Please design the sheet for the core of a servo motor's rotor. The core is 170 mm long, carries the magnets and passes 175 Nm to the shaft.

Interfaces, from the shaft's axis:
- Shaft seat: 60.05 mm diameter, ground, with a keyway 10.1 mm wide whose floor lies 26 mm from the axis.
- Magnets: eight rows of glued tiles, 38 mm wide, flat underneath at 52.05 mm, with a crown of 59.5 mm radius. A glass band goes round them.
- Stator: 36 teeth, so the torque ripples every 5° of rotation. The core must cancel the first order of this ripple.

Only one sheet shape is allowed, since the press has one tool for it. A motor takes 340 sheets, which makes 680,000 a year.

To cancel a 5° ripple, the two halves of the core must stand 2.5° apart. One sheet can do that: its magnet seats lie 1.25° off the keying tongue, and half of the stack is turned over.

It is stamped from 0.5 mm electrical steel. The bore is 60 mm on a 60.05 mm seat, toleranced so that it is always tight. The tongue is 10 mm wide and reaches 3.5 mm inward, 0.5 mm short of the keyway's floor. At 175 Nm its flank carries about 6.2 kN over 170 x 2.6 mm, or 14 MPa.

Eight flats at 52 mm leave 0.05 mm for glue. Each is 38.2 mm wide, and the 114 mm outside leaves a low rib between neighbours, 1.7 mm high, that places the tiles sideways.

CAD program (CadQuery, mm):

```python
"""Rotor lamination."""

import cadquery as cq

sheet_t = 0.5
poles = 8
magnet_w = 38
flat_r = 52
rotor_core_d = 114
skew = 1.25  # the magnet seats lie so far off the tongue; half of the stack is turned over, which steps the poles by half the cogging pitch of 5 degrees
tongue_w, tongue_h = 10, 3.5
seat_d = 60

t = sheet_t

# a seat for each row of magnets
seats = (
    cq.Workplane("XY")
    .polarArray(flat_r + 5, skew, 360, poles)
    .rect(10, magnet_w + 0.2)
    .extrude(t)
)

# the tongue that keys it to the shaft
tongue = (
    cq.Workplane("XY")
    .center(0, seat_d / 2)
    .rect(tongue_w, 2 * tongue_h)
    .extrude(t)
    .edges("|Z")
    .fillet(0.5)
)

piece = (
    cq.Workplane("XY")
    .circle(rotor_core_d / 2)
    .circle(seat_d / 2)
    .extrude(t)
    .cut(seats)
    .union(tongue)
)

result = piece
```
